Each basket lift in our noodle cooker is a square post driven by a pinion. We need the toothed bar that goes on the post, 1,200 a year.

Measure along the post from the pinion's axis with the basket up, positive towards the top. The post's lower end is at −32. The post travels 185 mm down, with 3 mm of overrun at both ends. The pinion is bronze: module 1, 20 teeth, 20°, 11 wide, with its axis 19 mm from the post's face. Peak force is 100 N. The bar must pass a guide notch 12 wide and 12 deep from that face. A switch cam on the post's far side is held by two M4 screws that come through the post at 267 and 279 and need a thread here. The bay is damp and warm.

The pinion's pitch radius is 10 mm, so the pitch line must lie 9 mm from the post. With 1 mm of tooth above it, a 10 mm square bar fits exactly and leaves 1 mm each side in the notch. I choose 303 stainless: it resists the damp, cuts well and runs against bronze.

The pinion meets the bar from −3 to 188. Its tips dip below the bar's face up to 6.3 mm either side of the axis, so uncut metal must begin beyond −9.3 and 194.3. Sixty-eight gaps, from −12.6 to 198, cover that. Tooth stress is about 100 / (10 × 1 × 0.45) = 22 MPa.

The bar runs from the post's end at −32 to 290, far enough to take the cam's screws. Two more M4 threads, at −24 and 243, hold it to the post. All four lie outside the teeth, so none is weakened.

The part in CadQuery (millimetres):

```python
"""Rack. Its back at y = 0, with a tooth gap at z = 0, where the pinion stands when the basket is up."""

import math
import cadquery as cq

POST_BOTTOM = 400
MODULE = 1
PRESSURE_ANGLE = 20
BACKLASH = 0.1
RACK, RACK_TOP, RACK_GAPS = 10, 722, range(-4, 64)
PINION_Z = 432
CAM_Z = 705
CAM_SCREWS = (-6, 6)
CAM_SCREW_ZS = [CAM_Z + z for z in CAM_SCREWS]
RACK_SCREWS = (POST_BOTTOM + 8, 675)


def tan(degrees):
    return math.tan(math.radians(degrees))


pitch, line = math.pi * MODULE, RACK - MODULE
root, tip = [(pitch / 2 + BACKLASH) / 2 + h * MODULE * tan(PRESSURE_ANGLE) for h in (-1.25, 1)]

profile = [(0, POST_BOTTOM - PINION_Z), (RACK, POST_BOTTOM - PINION_Z)]
for k in RACK_GAPS:
    profile += [
        (RACK, k * pitch - tip),
        (line - 1.25 * MODULE, k * pitch - root),
        (line - 1.25 * MODULE, k * pitch + root),
        (RACK, k * pitch + tip),
    ]
profile += [(RACK, RACK_TOP - PINION_Z), (0, RACK_TOP - PINION_Z)]

screws = (
    cq.Workplane("XZ")
    .pushPoints([(0, z - PINION_Z) for z in (*RACK_SCREWS, *CAM_SCREW_ZS)])
    .circle(4 / 2)
    .extrude(-RACK)
)

result = cq.Workplane("YZ").polyline(profile).close().extrude(RACK / 2, both=True).cut(screws)
```
